A forefinger key on the front edge of a toy's remote, at the right. Datum: the remote's face, midway between its sticks; +x right, +y away from the user, +z up out of the face.

- Opening in the case's edge: x 26.3 to 43.7, z -14.1 to -8.0. The case parts at z -11, so each half forms part of it.
- The case's outside there follows about a 21.4 mm radius round x 32.5, y -1. Its wall is 1.6 mm.
- Switch behind it: button 2.2 mm across, facing +y, its tip at x 34, y 15.2, z -13.2. It clicks at 3.5 N after 0.25 mm.
- A press anywhere along the key must work.
- The finger should feel it without looking, also when it is pressed.
- It must not fall out or in.
- 100,000 a year.

With only 0.25 mm of travel, a plain sliding key will do. It needs no hinge and no spring, since the switch pushes it back.

The face follows the case's curve and stands 1.3 mm proud, so it can still be felt when pressed. It is 17 x 5.8 mm, with 0.2 mm of play at each end.

Inside, a flange 1.2 mm thick runs 1.4 mm past each end and can't pass the opening. The key is laid in one half of the case and trapped by the other. A stem 2.4 mm wide reaches back to the switch's button.

The flange stands 0.5 mm behind the wall. When a finger presses one end, the key tilts until the flange at the other end meets the wall. It then turns about that point and still works the button.

It is moulded in ABS and gated on the hidden flange. A pocket from below leaves about 1.3 mm of wall, so the face doesn't sink.

CAD program (FreeCAD, mm):

```python
"""Right shoulder key."""

import math

import FreeCAD as App
import Part
from FreeCAD import Vector

DRAFT = 1.0
CASE = 1.6
STICK_X = 34.0
SHOULDER_X, SHOULDER_Z, SHOULDER_PROUD = (26.5, 43.5), (-13.9, -8.1), 1.3
SHOULDER_CENTRE, SHOULDER_RIM = (32.5, -1), 21.4
SIDE_TACT_Y = 15.2


def make_right_shoulder_key():
    (x0, x1), (low, high), inner = SHOULDER_X, SHOULDER_Z, SHOULDER_RIM - CASE - 0.5
    centre = Vector(*SHOULDER_CENTRE, low)
    height = high - low

    def band(r0, r1, more):
        ring = Part.makeCylinder(r1, height, centre).cut(Part.makeCylinder(r0, height, centre))
        return ring.common(Part.makeBox(x1 - x0 + 2 * more, 30, height, Vector(x0 - more, 5, low)))

    def hollow(r0, r1, more, depth):
        inset = depth * math.tan(math.radians(DRAFT))
        ring = Part.makeCone(r1, r1 - inset, depth, centre).cut(
            Part.makeCone(r0, r0 + inset, depth, centre))
        left, right = x0 - more, x1 + more
        profile = Part.makePolygon([
            Vector(left, 5, low),
            Vector(right, 5, low),
            Vector(right - inset, 5, low + depth),
            Vector(left + inset, 5, low + depth),
            Vector(left, 5, low),
        ])
        return ring.common(Part.Face(profile).extrude(Vector(0, 30, 0)))

    key = band(inner - 0.5, SHOULDER_RIM + SHOULDER_PROUD, 0)
    # flange and stem
    flange = band(inner - 1.2, inner, 1.4)
    stem = Part.makeBox(2.4, 2.4, height, Vector(STICK_X - 1.2, SIDE_TACT_Y, low))
    key = key.multiFuse([flange, stem]).removeSplitter()
    return key.cut(hollow(inner + 0.2, SHOULDER_RIM + SHOULDER_PROUD - 1.3, -1.3, height - 1.3))


result = make_right_shoulder_key()
Part.show(result)
```
